- One piece a year: it holds both hip drives of a walking robot between the trunk's two side frames.
- Origin: its middle, on the face that the drives seat on; x up, y across.
- Drives: at y = ±125. Each has a body 75.9 mm across that passes through, and a flange with twelve places on an 86 mm circle, the first at x. Every third place is taken by a screw head 7 across and 4 high; the other eight take M4 screws from behind.
- Frames: their inner faces are at y = ±194. Each has M6 x 20 bolts at x = 0 and ±53 that enter 12.4 mm, and a 6 mm pin at x = 64 that enters 10 mm. The bolts let the carrier swing about x = 0 to other pin holes.
- Behind each drive a guard needs two M3 threads, 52 either side of its axis in y.
- Each hip brings up to 100 N·m about its own axis and, in a hard landing, 250 about y: its leg pushes 207 mm in front of the bolts at x = 0.
- Dry rooms; keep it light.

Both drives must stand parallel, so one plate carries them, and both seats are milled in one set-up. It is 7075, 140 x 388 x 12 mm.

The thickness comes from the ends: an M6 thread in the edge leaves 3 mm of metal on each side. The 140 mm height takes the bolts at ±53 and the pin at 64. If the two pins alone held both hips, each would carry 250 / 0.064 = 3,910 N, or 138 MPa of shear. A plain steel pin shears at about 240, and the bolts' grip takes part of the load, so the setting can't slip.

Each drive has a 76 mm bore, eight 4.5 mm holes and four of 7.6 mm that swallow the flange's own screw heads, so the flange seats flat.

Between the drives two pockets, 9 mm deep, leave a 3 mm skin with 8 mm ribs at the edges and middle. That takes off about 400 g.

All six M6 threads are 10.5 mm deep. At x = 0 the drill point ends at y = 180.4, and the edge of the guard's outer M3 thread is at 178.5, which leaves 1.9 mm between the holes. Threads 14.5 mm deep, to suit M6 x 20 bolts, would run 2.1 mm into that M3 thread.

So the frames' designer is asked for M6 x 16 bolts in all six places. They enter 8.4 mm, or 1.4 diameters, which is enough in 7075. An M6 x 20 must not go in: it would jam 1.9 mm before it clamps.

The model, in build123d:

```python
"""Hip carrier. Holds both hip roll drives. x is up, y across, and z = 0 is the face that they seat on."""

import math
from dataclasses import dataclass
from functools import cache
from build123d import *

HIP_Y = 125  # each hip from the middle
EDGE = 0.3  # lead-in on every turned edge
PITCH = {3: 0.5, 4: 0.7, 5: 0.8, 6: 1.0, 8: 1.25}
CLEAR = {3: 3.4, 4: 4.5, 5: 5.5, 6: 6.6, 8: 9}
SINK = {3: 6.2, 4: 7.6, 5: 9.2, 6: 11}  # holes that take the heads of cap screws
SHIELD_Z = -9.5  # front of the motor's bearing shield
ROLLER_B = 8
NUT_H = 3.8
BALL_BEARING = (20, 27, 4)  # 6704, with the clearance C3 for its pressed rings
TUBE_BOSS = (18, 5)
TUBE_COLLAR = 1.2
BRAKE_H = 11
BRAKE_POSTS = 15.5
ENCODER_GAP = 0.5  # the ring runs so far behind the brake
BOARD_T = 1.6
BOARD_GAP = 7
POT_H = 5
RIM_SCREWS = 6
FLANGE_HOLES = 12
UNIT_SCREW = 3  # every third flange hole holds the motor on; the others mount the unit


@dataclass(frozen=True)
class Gear:
    """A hollow strain wave cup set"""

    size: int
    od: float
    width: float
    pcd: float
    screw: int
    screw_length: int
    lift: float  # the circular spline, over the bearing shield
    cup: float  # from the circular spline's seat to the output face
    boss: float
    boss_t: float
    boss_pcd: float
    boss_screw: int
    boss_screw_length: int
    hub_rise: float  # the sensor's hub stands so far over its rim, and gives those screws their thread
    shield_t: float
    sensor_t: float

    teeth_d = property(lambda g: 2.54 * g.size)
    seat = property(lambda g: SHIELD_Z + g.lift + g.width)
    face = property(lambda g: g.seat + g.cup)
    sensor_z = property(lambda g: g.face - 1)
    top = property(lambda g: g.sensor_z + g.sensor_t)
    nut_z = property(lambda g: g.sensor_z - 0.5 - NUT_H)
    bearing_z = property(lambda g: g.nut_z - ROLLER_B)
    shield_d = property(lambda g: g.od + 2)
    motor_z = property(lambda g: SHIELD_Z - g.shield_t)
    hub_z = property(lambda g: g.motor_z + BALL_BEARING[2])  # where the wave generator meets the front bearing
    gauge_r = property(lambda g: g.boss / 2 + 7)  # at the spokes' roots, where they bend most
    gauge_z = property(lambda g: g.sensor_z + g.sensor_t / 2)
    hub_d = property(lambda g: g.boss_pcd + 2 * g.boss_screw)
    hub_top = property(lambda g: g.top + g.hub_rise)
    boss_z = property(lambda g: g.top + TUBE_BOSS[1])
    mouth = property(lambda g: g.boss_z + TUBE_COLLAR)  # the cable tube's front end


@dataclass(frozen=True)
class Drive:
    """One size of drive unit"""

    tag: str
    gear: Gear
    spigot: float
    row: int  # radial screws
    rim: float  # torque sensor
    rim_pcd: float
    rim_screw: int
    spoke: float
    flange_pcd: float
    flange_screw: int
    stator: float
    stack: float
    coils: float  # length over the windings
    air_d: float
    rotor_bore: float
    back_wall: float
    brake_d: float
    disc_d: float  # the brake's disc, whose linings reach out between its plate and armature
    face_mounted: bool  # its link is screwed to the sensor's face, not round the output ring

    stack_z = property(lambda d: d.gear.motor_z - 1 - (d.coils + d.stack) / 2)  # the stack's rear face
    wall_z = property(lambda d: d.gear.motor_z - d.coils - 2)
    back = property(lambda d: d.wall_z - d.back_wall)
    encoder_z = property(lambda d: d.back - BRAKE_H - ENCODER_GAP)
    board_z = property(lambda d: d.back - BRAKE_POSTS)
    board2_z = property(lambda d: d.board_z - BOARD_T - BOARD_GAP)
    end = property(lambda d: d.board2_z - BOARD_T - POT_H)
    motor_od = property(lambda d: d.gear.shield_d + 4)
    lead_r = property(lambda d: d.stator / 2 - 5)
    rim_screws = property(lambda d: RIM_SCREWS if d.face_mounted else 2 * RIM_SCREWS)
    rim_seat = property(lambda d: d.gear.top - (d.rim_screw + 0.2) * d.face_mounted)  # under a link their heads are sunk
    row_angles = property(lambda d: [15 + k * 360 / d.row for k in range(d.row)])


SIZE_20 = Gear(20, od=70, width=7.5, pcd=62, screw=3, screw_length=12, lift=0.2, cup=21.3, boss=32, boss_t=4.5, boss_pcd=24, boss_screw=5, boss_screw_length=12, hub_rise=2, shield_t=5, sensor_t=7)
MEDIUM = Drive("M", SIZE_20, spigot=104, row=12, rim=99.5, rim_pcd=92, rim_screw=3, spoke=9, flange_pcd=86, flange_screw=4, stator=70, stack=10, coils=20, air_d=51, rotor_bore=40, back_wall=6, brake_d=42, disc_d=33, face_mounted=False)
GUARD_SCREW = 52
FRAME_Y = 194
CARRIER_H = 140
CARRIER_T = 12
CARRIER_BOLT = 53
CARRIER_PIN, INDEX_PIN = 64, (6, 30)  # the pin's place in x, and its diameter and length
HIGH = (Align.CENTER, Align.CENTER, Align.MAX)
CUT = Mode.SUBTRACT


def polar(r, angle):
    return r * math.cos(math.radians(angle)), r * math.sin(math.radians(angle))


def frame(origin, x, z):
    return Plane(origin=origin, x_dir=x, z_dir=z).location


def circle_of(pcd, count, z=0.0, start=0.0, down=False):
    """Places on a bolt circle; their z points out of the face."""
    return [Pos(*polar(pcd / 2, start + k * 360 / count), z) * Rot(180 * down, 0, 0) for k in range(count)]


def half_section(*corners, edge=EDGE):
    """The half section of a turned piece through corners (diameter, z), with its square outer corners chamfered."""
    points = [Vector(d / 2, 0, z) for d, z in corners]
    sense = sum(a.cross(b).Y for a, b in zip(points, points[1:] + points[:1]))
    out = []
    for a, b, c in zip(points[-1:] + points, points, points[1:] + points[:1]):
        into, onward = b - a, c - b
        outer = into.cross(onward).Y * sense > 0 and abs(into.normalized().dot(onward.normalized())) < 0.1
        if edge and outer and b.X > 0 and min(into.length, onward.length) > 2.2 * edge:
            out += [b - into.normalized() * edge, b + onward.normalized() * edge]
        else:
            out.append(b)
    return Face(Wire.make_polygon(out))


@cache
def tapped(size, depth):
    """A blind tapped hole with its drill's run-out and point; the mouth is the origin, and it goes toward -z."""
    core, floor = size - PITCH[size], -depth - round(1.6 * PITCH[size], 1)
    return Solid.revolve(half_section((0, 0.5), (size, 0.5), (size, -depth), (core, -depth), (core, floor), (0, floor - 0.3 * core), edge=0), 360, Axis.Z)


@cache
def reamed(d, depth):
    """A blind hole for a pin, with its drill's point; it lies as a tapped one does."""
    return Solid.revolve(half_section((0, 0.5), (d, 0.5), (d, -depth), (0, -depth - 0.3 * d), edge=0), 360, Axis.Z)


def facing(x, y, z, way):
    """A place whose z points along y, to that side."""
    return frame((x, y, z), (1, 0, 0), (0, way, 0))


def mount_holes(d, z):
    """Of the flange's holes: those that mount the unit, and those that hold its own screws."""
    places = circle_of(d.flange_pcd, FLANGE_HOLES, z, down=True)
    return [at for k, at in enumerate(places) if k % UNIT_SCREW], places[::UNIT_SCREW]


with BuildPart() as carrier:
    Box(CARRIER_H, 2 * FRAME_Y, CARRIER_T, align=HIGH)
    with BuildSketch(Plane.XY.offset(-CARRIER_T)):
        with Locations((-33, 0), (33, 0)):
            RectangleRounded(58, 140, 10)
    extrude(amount=CARRIER_T - 3, mode=CUT)
    with Locations((0, -HIP_Y), (0, HIP_Y)):
        Hole(MEDIUM.motor_od / 2)
        for places, size in zip(mount_holes(MEDIUM, 0), (CLEAR[4], SINK[4])):
            with Locations(places):
                Hole(size / 2)
    with Locations([facing(x, side * FRAME_Y, -CARRIER_T / 2, side) for x in (-CARRIER_BOLT, 0, CARRIER_BOLT) for side in (-1, 1)]):
        add(tapped(6, 10.5), mode=CUT)  # for M6 x 16 bolts; a deeper hole at x = 0 would meet the guard's thread
    with Locations([facing(CARRIER_PIN, side * FRAME_Y, -CARRIER_T / 2, side) for side in (-1, 1)]):
        add(reamed(INDEX_PIN[0], 11), mode=CUT)
    with Locations([Pos(0, side * HIP_Y + y, -CARRIER_T) * Rot(180, 0, 0) for side in (-1, 1) for y in (-GUARD_SCREW, GUARD_SCREW)]):
        add(tapped(3, 6), mode=CUT)

result = carrier.part
```
